- Closes the magnetic circuit round a trip solenoid. Each breaker has two, one for short circuits and one for leakage: 400,000 yokes a year.
- Datum: the solenoid's axis, at the lower end of its plastic tube.
- Tube: 6.9 mm outside, 21.5 high.
- Steel core: 5.3 mm in diameter inside the tube, with a 3.4 mm spigot pointing down from the datum. The yoke carries it.
- Core, spring and plunger (5.05 mm) go in from above, once the coil is in place.
- Short-circuit coil: 12.9 mm outside, from 0.4 to 15.0 up. Leakage bobbin: 10.6 mm outside, from 0.1 to 15.3 up.
- Case pocket: from 1.15 below to 16.55 above the datum, 10.3 wide, and 7.7 deep to each side of the axis. Its end walls stop 3.65 mm short of the axis, clear of the tube and of the core's riveted head, which is 4.4 mm across and 0.5 high.
- Indoor air, -25 to 40 °C, plus the coil's heat.

Two different coils have to fit, so the larger size of each sets the yoke: the bobbin's length and the wire coil's diameter.

- **Form:** a U of steel strip, 1 x 10 mm, pierced and bent in a progressive die and zinc-plated. Its open side lets it slide sideways over a finished coil.
- **Legs:** 15.4 mm apart inside, which leaves 0.1 mm above the bobbin.
- **Back:** the wire coil's radius is 6.45 mm and the pocket is 7.7 deep, so 1.25 mm remains. A 1 mm back uses it, with 0.15 mm to the coil and 0.1 mm to the case.
- **Leg ends:** they reach 7.6 mm past the axis on the open side, so the pocket holds the yoke from both sides.
- **Lower hole:** 3.5 mm, for the core's spigot, which is riveted over.
- **Upper hole:** 7.0 mm. The core and plunger pass through it, and it surrounds the tube with only 0.05 mm of air, which keeps the magnetic gap to the plunger short.

The part in OpenSCAD (millimetres):

```openscad
// Yoke. About the coil's axis, which lies along y; its back is on +x.
// Up is +y, and the datum, the tube's lower end, is at y = YOKE_LOW.

$fn = 96;

HALF = 7.7;  // half the depth of a pole's room
YOKE_T = 1;
YOKE_W = 10;
YOKE_LOW = 57;
YOKE_HIGH = 72.4;
TUBE_D = 6.9;
SPIGOT_D = 3.4;

YOKE_BEND = 0.6;  // inside radius
YOKE_HOLES = [SPIGOT_D + 0.1, TUBE_D + 0.1];

eps = 0.1;

// Room inside the yoke, grown by a margin at its back and sides, from x = left
module room(left, margin = 0) {
    hull() {
        translate([left, YOKE_LOW - margin])
            square([1, YOKE_HIGH - YOKE_LOW + 2 * margin]);
        for (y = [YOKE_LOW + YOKE_BEND, YOKE_HIGH - YOKE_BEND])
            translate([HALF - 0.1 - YOKE_T - YOKE_BEND, y])
                circle(r = YOKE_BEND + margin);
    }
}

// Strip that is bent around the room
module bent_strip() {
    linear_extrude(height = YOKE_W, center = true)
        difference() {
            room(-HALF + 0.1, YOKE_T);
            room(-HALF + 0.1 - eps);
        }
}

module yoke() {
    tops = [YOKE_LOW, YOKE_HIGH + YOKE_T];
    difference() {
        bent_strip();
        for (i = [0, 1])
            translate([0, tops[i] - YOKE_T - eps, 0])
                rotate([-90, 0, 0])
                    cylinder(d = YOKE_HOLES[i], h = YOKE_T + 2 * eps);
    }
}

yoke();
```
